- Job: four of these join the lower plate of a pipette's head, which carries the channels, to the yoke above it. They also keep the piston bar between them from turning.
- Lower plate: M3 thread, 10 mm deep. Its top face is the datum.
- Yoke: underside at 28.5 mm, 6 mm thick, with a 2.7 mm hole over each post. Only its upper side can be reached by then.
- Piston bar: slides along the posts on 4.4 mm holes. Nothing on it comes lower than 2.8 mm at the posts at the nominal full stroke, or 2.2 mm with the volume screw at the end of its calibration range.
- Load on one post: up to 36 N in compression when an end channel is pushed up, and 15 N in tension when tips are ejected.
- Environment: steam at 121 °C, 70% ethanol.
- Quantity: 12,000 a year.

The bar's 4.4 mm holes suggest a 4 mm post, which leaves 0.2 mm all round: enough to slide freely, and close enough to stop the bar turning. Turned stainless 303 needs no coating that the bar could wear off.

The shoulder-to-end length is 28.5 mm and sets the yoke's height, so all four must match. Below the shoulder is an M3 stud 5 mm long, with a 2.3 mm relief so that the shoulder seats fully. At 15 N the relief carries under 4 MPa. The top is tapped M2.5, 5.5 mm deep, for a screw through the yoke.

A round post gives a spanner no hold. Instead a 1.5 mm cross hole, 1.8 mm above the shoulder, takes a pin for tightening. Its upper edge is at 2.55 mm, which the bar clears at the nominal full stroke. At the end of the calibration range the bar comes down past that edge by up to 0.35 mm, so both mouths of the hole must be deburred, or they could scrape the bar.

CAD program (FreeCAD, mm):

```python
"""Post."""

import math
import FreeCAD as App
import Part
from FreeCAD import Vector

CARRIER_Z = 33
CARRIER_H = 10
BAR_Z = 65
BAR_H = 6
BAR_TOP = BAR_Z + BAR_H  # the piston bar's top at rest, 0.5 mm below the yoke
YOKE_Z = BAR_TOP + 0.5
POST_D = 4
STUD_D = 3
STUD_L = 5
POST_Z = CARRIER_Z + CARRIER_H
POST_L, POST_SCREW, POST_TAP = YOKE_Z - POST_Z, 2.5, 5.5
TOMMY_D, TOMMY_IN = 1.5, 1.8  # cross hole by which the post is tightened: its diameter, and its height above the shoulder


def turned(profile):
    """A solid of revolution about z from (diameter, height) corners."""
    points = [Vector(d / 2, 0, z) for d, z in profile]
    face = Part.Face(Part.makePolygon(points + points[:1]))
    return face.revolve(Vector(0, 0, 0), Vector(0, 0, 1), 360)


def drill_point(d):
    return d / 2 / math.tan(math.radians(59))


def stud(z, way):
    """An M3 stud with its relief, from the shoulder at z outward."""
    return [(2.3, z), (2.3, z + way), (STUD_D, z + way), (STUD_D, z + way * (STUD_L - 0.35)), (2.3, z + way * STUD_L)]


def tapped(top, d, pitch, depth):
    """The corners of a blind tapped hole, from its mouth down to the axis."""
    floor = top - depth - 3 * pitch
    return [(d, top), (d, top - depth), (d - pitch, top - depth), (d - pitch, floor), (0, floor - drill_point(d - pitch))]


profile = [(0, -STUD_L), *stud(0, -1)[::-1], (POST_D, 0), (POST_D, POST_L), *tapped(POST_L, POST_SCREW, 0.45, POST_TAP)]
z = TOMMY_IN

part = turned(profile)
part = part.cut(Part.makeCylinder(TOMMY_D / 2, 2 * POST_D, Vector(0, -POST_D, z), Vector(0, 1, 0)))

result = part
Part.show(result)
```
